On each side of a robot, one axle receives the motor's chain and passes the drive on to two others. Its three chain wheels need a common hub: 50 a year.

1. The axle is 20 mm thick, with a 6 mm key, 70 mm long, that stands 2.5 mm proud.
2. The hub fills the 72 mm between two bearings. Their inner rings are 28.6 mm across, and it may touch nothing else of them.
3. The chain wheels are bought steel plates, 7.2 mm thick, with a 34 mm bore and made for welding. Their mid-planes stand 7.5, 31.5 and 55.5 mm from one end.
4. The drive gives up to 60 Nm, and at worst this axle's own wheel takes it all.
5. Grease and some dust are about.

Three separate keyed wheels would each send their torque through the axle's key. With all three welded to one hub, the torque for the other axles passes from wheel to wheel, and the key carries only what this axle's own wheel needs. Even the full 60 Nm is 6 kN at the key, about 37 MPa on its side.

I turn the hub from S355 bar, because it welds without preheating. It is 34 mm thick, to suit the plates' bore, and 72 mm long. At both ends a nose 1 mm long and 28.4 mm across presses on the bearing's inner ring and clears the rest.

The keyway is broached through, 6 mm wide. It leaves 4.2 mm of metal above it, and 1.4 mm at the short noses. Welding draws the 20 mm bore in slightly, so a reamer clears it afterwards. The ends have small chamfers, which help the hub onto the axle.

CAD program (CadQuery, mm):

```python
"""Sprocket hub. An axle's three chain wheels are welded to it, so the axle's key carries only what the road wheel on that axle needs."""

import cadquery as cq

LEAD_IN = 0.4
AXLE_D = 20
KEY_W = 6
KEYWAY_TOP = 12.8
SPROCKET_L = 24
SPROCKET_HUB = 34
HUB_NOSE = (28.4, 1)

length = 3 * SPROCKET_L
bore = AXLE_D
edge = LEAD_IN

nose, step = HUB_NOSE
noses = cq.Workplane("XY").circle(nose / 2).extrude(length).faces("|Z").edges().chamfer(edge)
hub = (
    cq.Workplane("XY", origin=(0, 0, step))
    .circle(SPROCKET_HUB / 2)
    .extrude(length - 2 * step)
    .faces("|Z")
    .edges()
    .chamfer(edge)
    .union(noses)
    .faces(">Z")
    .workplane(origin=(0, 0, length))
    .hole(bore)
    .faces("<Z or >Z")
    .edges(cq.selectors.RadiusNthSelector(0))
    .chamfer(edge)
)

keyway = cq.Workplane("XY").box(KEYWAY_TOP, KEY_W, length, centered=(False, True, False))

result = hub.cut(keyway)
```
